- Removable front cover for one band of a control cabinet. Datum: the cabinet's centre line and the cover's lower edge.
- The cabinet is 810 mm wide. Its front has a 55 mm return on each side, which leaves an opening 700 mm wide.
- Threaded M5 points in the returns, 366 mm each side of centre, 29 and 149 mm up.
- The panel below ends 2 mm under the datum edge; the one above starts 180 mm up.
- Behind the opening, 80 mm are free, but only 28 mm at a mains cable that passes behind the cover's top 39 mm, 262 mm left of centre.
- It must not flex or rattle when pushed by hand or while the machine travels.
- Technicians take it off with one tool. Indoors.
- 12 a year.

A flat sheet this wide would drum, so the stiffness comes from bends, not from thickness. The cover is 2 mm DC01, laser-cut, bent and powder coated; DC01 takes tight bends, and no tooling is needed for a dozen a year.

The face is 760 mm wide and 178 mm high, which leaves a 2 mm joint to each neighbouring panel. Its last 32 mm at each end are only 168 mm high, to keep clear of the bends, so the joints are wider there. Lips along the top and bottom reach 16 mm back, and the upper one ends 12 mm short of the mains cable. They are 696 mm long, so they drop between the cabinet's returns with 2 mm free at each end, while the face's ends lie flat on the returns.

Four 6.6 mm holes take the M5 screws. The 1.6 mm of play lets the fitter even out the joints between panels.

The part in CadQuery (millimetres):

```python
"""Lower cover. y is up, with the lower edge at y = 861; z = 0 is the back of the face, and the lips point to -z."""

import cadquery as cq

SIDES = (1, -1)
CLEAR = {6: 6.6}
CABINET_W = 810
RETURN_W = 55
SHEET_T, PANEL_W, PANEL_SCREW_X, PANEL_SCREW_IN, PANEL_LIP = 2, 760, 366, 29, 16
PANEL_ZS = {"lower": (861, 1039)}
PANEL_SCREWS = {name: [(s * PANEL_SCREW_X, z) for z in (z0 + PANEL_SCREW_IN, z1 - PANEL_SCREW_IN) for s in SIDES] for name, (z0, z1) in PANEL_ZS.items()}


def bent_block(length, low, high, top, radius):
    """A block from the lip ends up to z = top, with its two long top edges rounded."""
    return (
        cq.Workplane("XY", origin=(0, low, -PANEL_LIP))
        .box(length, high - low, top + PANEL_LIP, centered=(True, False, False))
        .edges("|X and >Z")
        .fillet(radius)
    )


def front_panel(name):
    t, (low, high) = SHEET_T, PANEL_ZS[name]
    length = 2 * (CABINET_W / 2 - RETURN_W - 2)
    folded = bent_block(length, low, high, t, 2 * t).cut(bent_block(length, low + t, high - t, 0, t))
    face = (
        cq.Workplane("XY", origin=(0, (low + high) / 2, 0))
        .box(PANEL_W, high - low - 5 * t, t, centered=(True, True, False))
        .edges("|Z")
        .fillet(2)
    )
    return (
        folded.union(face)
        .faces(">Z")
        .workplane(origin=(0, 0, 0))
        .pushPoints(PANEL_SCREWS[name])
        .hole(CLEAR[6])
    )


result = front_panel("lower")
```
